A cable sleeve passes right through a robot's hollow motor and turns in a bush at the motor's rear. This lid closes the encoder room there and carries the bush on the motor's axis.

Datum: the motor's rear face, distances going back.
- Motor housing: 84 mm outside, 70 mm bore, four M3 threads, 9 mm deep, on a 77 mm circle at 45°.
- The motor's shaft, 35 mm outside and 29 mm bore, turns at up to 5,600 rpm and ends level with the datum.
- A lock nut, 52 mm outside, turns with the shaft and ends 1 mm short of the datum, inside the housing.
- Bush: 32.04 mm outside, 6 mm long, to be pressed in from behind.
- Sleeve: 26.9 mm, must not touch the shaft.
- A sheet bracket for the cable clip sits flat on the lid's rear and shares two of the screws.
- Clean surroundings, up to 60 °C.
- 3,000 a year, two in each robot.

The sleeve has about 1 mm of room inside the turning shaft, so the lid's real task is to keep the bush concentric. I turn it from 6061 tube, with pilot and bush seat on the same axis. The pilot enters the 70 mm bore by 2 mm with 0.04 mm of play.

Inside, a recess 64 mm wide puts the floor 1 mm behind the shaft's end, so nothing rubs. The bush sits in a 32 mm bore, 6 mm deep, against a thin ledge with a 29 mm hole. The ledge stops it from being pressed through into the shaft.

That adds up to 8 mm of thickness: recess, ledge and bush. The rear face is flat and as wide as the housing, 84 mm, which gives the bracket a firm seat. Four plain 3.4 mm holes take the screws.

The model, in CadQuery:

```python
"""Encoder lid. z = 0 is the motor's rear face and z points into the motor, so distances going back are negative."""

import math
import cadquery as cq


def circle(pcd, count, start=0, x=0):
    """Places on a bolt circle."""
    turns = [math.radians(start + 360 * k / count) for k in range(count)]
    return [(x + pcd / 2 * math.cos(a), pcd / 2 * math.sin(a)) for a in turns]


CLEAR = {3: 3.4, 4: 4.5, 5: 5.5, 6: 6.6, 8: 9, 10: 11}
SLIP = 0.04
LEAD_IN = 0.5
HOLLOW = 29
BELL_HUB = 84
ENCODER_ROOM = 70
BELL_SCREWS = circle(77, 4, 45)
ENCODER_LID_T, ENCODER_LID_PILOT, ENCODER_LID_RECESS = 8, 2, 1  # the pilot centres the lid in the motor housing
BUSH_D = 32
BUSH_LENGTH = 6


def chamfered(profile):
    """A turned profile of (radius, z); a third number chamfers that corner."""
    out = []
    for k, corner in enumerate(profile):
        for other in (profile[k - 1], profile[(k + 1) % len(profile)]) if len(corner) > 2 else ():
            part = corner[2] / math.dist(corner[:2], other[:2])
            out.append(tuple(a + (b - a) * part for a, b in zip(corner[:2], other[:2])))
        out += [corner] * (len(corner) == 2)
    return out


def pilot(d, play=SLIP):
    return (d - play) / 2


LID_LOW, LID_SPIGOT, LID_ROOM, BUSH_SEAT = -ENCODER_LID_T, pilot(ENCODER_ROOM), ENCODER_ROOM / 2 - 3, BUSH_LENGTH - ENCODER_LID_T
ENCODER_LID_PROFILE = [(BUSH_D / 2, LID_LOW, LEAD_IN), (BELL_HUB / 2, LID_LOW, LEAD_IN), (BELL_HUB / 2, 0, 0.3), (LID_SPIGOT, 0), (LID_SPIGOT, ENCODER_LID_PILOT, LEAD_IN),
                       (LID_ROOM, ENCODER_LID_PILOT, 0.3), (LID_ROOM, -ENCODER_LID_RECESS), (HOLLOW / 2, -ENCODER_LID_RECESS), (HOLLOW / 2, BUSH_SEAT), (BUSH_D / 2, BUSH_SEAT)]

result = (
    cq.Workplane("XZ")
    .polyline(chamfered(ENCODER_LID_PROFILE))
    .close()
    .revolve(360, (0, 0, 0), (0, 1, 0))
    .copyWorkplane(cq.Workplane("XY"))
    .pushPoints(BELL_SCREWS)
    .hole(CLEAR[3], ENCODER_LID_T)
)
```
